In our one-person air shower, the fan blows up through the floor of a closed air chamber. We need the soft joint between fan and chamber.

Take the centre of the fan's outlet as datum, with z = 0 on top of its flange. The flange measures 170 x 140 mm outside and 130 x 100 mm inside. A removable collar with the same bore lies with its underside at z = 13 and presses the joint down. Between z = 5.8 and 13 the joint passes two steel sheets, each with an opening of 156 x 126 mm.

The fan stands on rubber mounts, so its flange moves a little while the sheets stay still. With loaded filters the pressure inside is about (320 + 50 + 380 + 70) x (22/24)² = 690 Pa above that outside. The air is prefiltered but still dusty, at -5 to 45 °C. When the fan is serviced, the joint must come away upward with the collar. We need 300 a year.

A foam ring does this job: it has to seal against a flange that moves, at only 690 Pa. I chose closed-cell EPDM foam with an adhesive back, which sticks to the collar and lifts out with it.

The ring is 18 mm thick and is pressed to 13, a squeeze of 28%. Those 5 mm are its reserve when new: when the fan sinks or tilts on its mounts, the foam follows and stays in contact. Foam that stays squeezed for years takes a set of up to about half, so count on 5 / 2 = 2.5 mm at the outlet, and fit a new ring when the fan is serviced.

The bore is 130 x 100 mm, the same as the outlet, so no edge stands in the air. The rim is 12 mm wide, which makes the outside 154 x 124 mm. That leaves 1 mm all round in the sheets' openings, so the ring goes down through them without catching.

It is cut by water jet in one piece, so it has no joints to leak. A laser would char foam this thick. A steel rule would squash foam this thick and leave hollow edges on a narrow rim.

CAD program (CadQuery, mm):

```python
"""Outlet seal."""

import cadquery as cq

CUT_CORNER = 5  # radius of the outer corners; the bore's are sharp
SCROLL = 100
OUTLET = (130, 260)
OUTLET_SEAL = 18
OUTLET_RIM = 12
OUTLET_SIZE = (OUTLET[1] - OUTLET[0], SCROLL)


def outlet_frame(length, width, thickness):
    return (
        cq.Workplane("XY")
        .rect(length, width)
        .extrude(thickness)
        .edges("|Z")
        .fillet(CUT_CORNER)
        .cut(cq.Workplane("XY").rect(*OUTLET_SIZE).extrude(thickness))
    )


result = outlet_frame(*(size + 2 * OUTLET_RIM for size in OUTLET_SIZE), OUTLET_SEAL)
```
